In a robot's wrist, a 12 mm piston rod pushes and pulls a swinging link, and this sliding piece joins them. Datum is the axis of the 6 x 18 mm steel pin that it shares with the link. The rod's shoulder stands 40.9 mm above, with an M8 end 12 mm long. The link is 4.76 mm thick, has a 5.5 mm eye radius and swings up to 15° to one side. The piece moves 25.5 mm in a slot 26 mm wide and 40 mm deep. From each hard anodised cheek a guide ridge, 12 mm wide, stands out 3 mm, leaving 20 mm between them. Rod force is up to 402 N. Two inductive switches in one cheek, 4 mm across and with 1.5 mm range on steel, sit 0.2 mm behind the ridge's face. One must see the piece at the lower end of its stroke, 5.1 mm below the pin's axis, the other at the upper end, 37.4 mm above that axis. It runs greased, 400 a year.

Side thrust is what shapes this piece. At 15° the link pushes sideways with 402 x tan 15° = 108 N, which would otherwise bend the rod and wear its seal. A groove in each flank, 12.1 mm wide and 3 mm deep, runs on the guide ridge and takes that thrust over the full 49 mm length.

Phosphor bronze slides well on hard anodised aluminium and on the steel pin, so no separate bushes are needed. I mill it from a block, 25.8 x 24 mm in section.

The fork's slot is 5.2 mm wide for the 4.76 mm link. The pin has 6.4 mm of bearing in each cheek: 402 / (2 x 6.4 x 6) = 5 MPa. Its holes open into the grooves, so the ridges, 1 mm beyond the pin's ends, keep it in without clips.

The M8 thread is 14 mm deep, so the rod seats on its shoulder. The groove floors pass 0.3 mm from the switches, 0.4 mm at most with the side play; on bronze their range falls to about 0.4 x 1.5 = 0.6 mm, so they see the piece.

The model, in CadQuery:

```python
"""Crosshead."""

import math
import cadquery as cq

PITCH = {3: 0.5, 4: 0.7, 5: 0.8, 6: 1, 8: 1.25, 12: 1.75}
CORE = {3: 2.5, 4: 3.3, 5: 4.2, 6: 5, 8: 6.8, 12: 10.2}
PIN_PLAY = 0.03
WRIST_SLOT_W = 26
FLIP_Z = -220
CRANK = 18
LINK_L = 70
LINK_SLOT = 5.2
LINK_PIN = 6
CRANK_Y = -CRANK * math.sin(math.radians(45))
CROSSHEAD_PIN_Z = FLIP_Z + CRANK_Y + math.sqrt(LINK_L**2 - CRANK_Y**2)
CROSSHEAD_TOP, ROD_THREAD = -123, 12
WAY_GAP = 20
WAY_W = 12
WAY_PLAY = 0.1


def tap(plane, m, depth):
    """Blind threads, with the core hole three pitches deeper."""
    thread = plane.circle(m / 2).extrude(-depth)
    core = plane.circle(CORE[m] / 2).extrude(-(depth + 3 * PITCH[m]))
    return thread.union(core)


top, half = CROSSHEAD_TOP - CROSSHEAD_PIN_Z, WRIST_SLOT_W / 2 - 0.1
way = WAY_GAP / 2 - 0.1
base = cq.Workplane("XY", origin=(0, 0, -8))

body = base.rect(2 * half, 24).extrude(top + 8)
link_slot = base.rect(LINK_SLOT, 24).extrude(16)
ways = (
    base.pushPoints([(side * (way + half) / 2, 0) for side in (1, -1)])
    .rect(half - way, WAY_W + WAY_PLAY)
    .extrude(top + 8)
)
pin_hole = cq.Workplane("YZ").circle((LINK_PIN + PIN_PLAY) / 2).extrude(half, both=True)
rod_hole = tap(cq.Workplane("XY", origin=(0, 0, top)), 8, ROD_THREAD + 2)

result = body.cut(link_slot).cut(ways).cut(pin_hole).cut(rod_hole)
```
